The control panel of a laboratory rocker needs a frame that joins its keypad film and circuit board to the ABS cover; gloved fingers press each key with about 3.7 N, and wet cloths wipe across it. The cover's recess measures 223 x 65 mm at its face, with corners of 9 mm radius, and narrows at 45° to a ledge 5.5 mm down, round an opening of about 165 x 45 mm. From the panel's centre and face, the film is 208 x 50 mm, on 0.2 mm tape, with a 12 mm round key embossed 0.3 mm high over each plunger, and the board's front lies 12 mm down, with holes for 2.5 mm screws at (±22.5, -16), (±66, -16) and (±73, 15), two 50.3 x 19 mm displays, 8 mm tall, at (±32, 6.5), 3 mm lamps at (±64, 10.5) and (-64, 3), and 3.5 mm key plungers, 9.5 mm tall, at x ±12.5, ±32.5 and ±52, y -16; the yearly number is 1,500.

Film in front, board behind, cover all round: the frame has to place all three. I mould it in ABS, the cover's own material, so that one cement bonds both sides of the joint.

- **Edge:** 221 x 63 mm, with 45° flanks that follow the recess and leave 0.14 mm for cement. The back rests on the ledge.
- **Dish:** 3 mm deep, with a 209 x 51 mm floor, which gives the film 0.5 mm all round. The film's edge lies below the rim, where a cloth cannot catch it.
- **Bosses:** six, 6.5 mm long, bring the board to its 12 mm depth. No key is more than 14 mm from one, so a press hardly bends the board.
- **Openings:** 51.3 x 20 mm for the displays, 4 mm for the lamps and 4.8 mm for the plungers, so that nothing rubs. Each key also has a 13 mm square pocket, 0.5 mm deep.

The part in CadQuery (millimetres):

```python
"""Bezel."""

import cadquery as cq

BEZEL_W = 221
BEZEL_H = 63
BEZEL_R = 8
BEZEL_RIM = 3
BEZEL_DISH = 3
BEZEL_WALL = 2.5
BEZEL_LAND, BEZEL_BACK = 0.8, BEZEL_DISH + BEZEL_WALL
KEY = 13
KEY_R = 1.5
KEY_V = -16
KEYS = [(u, KEY_V) for u in (-52, -32.5, -12.5, 12.5, 32.5, 52)]
DISPLAYS = [(-32, 6.5), (32, 6.5)]
DISPLAY_W = 50.3
DISPLAY_H = 19
LAMPS = [(-64, 10.5), (-64, 3), (64, 10.5)]
KEY_POCKET = 0.5
PANEL_DEPTH = 12
PANEL_SCREWS = [(u, KEY_V) for u in (-66, -22.5, 22.5, 66)] + [(-73, 15), (73, 15)]


def rounded_rect(width, height, radius):
    return cq.Sketch().rect(width, height).vertices().fillet(radius)


def dish(grow, depth):
    """The bezel's back, a 45 degree frustum, in the panel's frame."""
    return (
        cq.Workplane("XY", origin=(0, 0, 1))
        .placeSketch(rounded_rect(BEZEL_W + 2 * grow, BEZEL_H + 2 * grow, BEZEL_R + grow))
        .extrude(-1 - depth, taper=45)
    )


outline = (
    cq.Workplane("XY")
    .placeSketch(rounded_rect(BEZEL_W, BEZEL_H, BEZEL_R))
    .extrude(-BEZEL_BACK)
)
recess = (
    cq.Workplane("XY")
    .placeSketch(
        rounded_rect(BEZEL_W - 2 * BEZEL_RIM, BEZEL_H - 2 * BEZEL_RIM, BEZEL_R - BEZEL_RIM)
    )
    .extrude(-BEZEL_DISH, taper=45)
)
bezel = dish(1 + BEZEL_LAND, BEZEL_BACK).intersect(outline).cut(recess)

# board bosses, pockets that give the keys room, and openings
boss = cq.Solid.makeCone(2.6, 2.75, PANEL_DEPTH - BEZEL_BACK)
pilot = cq.Solid.makeCone(1.03, 0.95, 7)
screws = cq.Workplane("XY", origin=(0, 0, -PANEL_DEPTH)).pushPoints(PANEL_SCREWS)
bezel = bezel.union(screws.eachpoint(lambda loc: boss.moved(loc), True))
bezel = bezel.cut(screws.eachpoint(lambda loc: pilot.moved(loc), True))

floor = cq.Workplane("XY", origin=(0, 0, -BEZEL_DISH))
bezel = (
    bezel.cut(
        floor.pushPoints(KEYS)
        .placeSketch(rounded_rect(KEY, KEY, KEY_R))
        .extrude(-KEY_POCKET, combine=False)
    )
    .cut(
        floor.pushPoints(DISPLAYS)
        .placeSketch(rounded_rect(DISPLAY_W + 1, DISPLAY_H + 1, 0.5))
        .extrude(-BEZEL_WALL, combine=False)
    )
    .cut(
        cq.Workplane("XY", origin=(0, 0, -BEZEL_DISH))
        .pushPoints(LAMPS)
        .circle(2)
        .extrude(-BEZEL_WALL)
    )
    .cut(
        cq.Workplane("XY", origin=(0, 0, -BEZEL_DISH))
        .pushPoints(KEYS)
        .circle(2.4)
        .extrude(-BEZEL_WALL)
    )
)

result = bezel
```
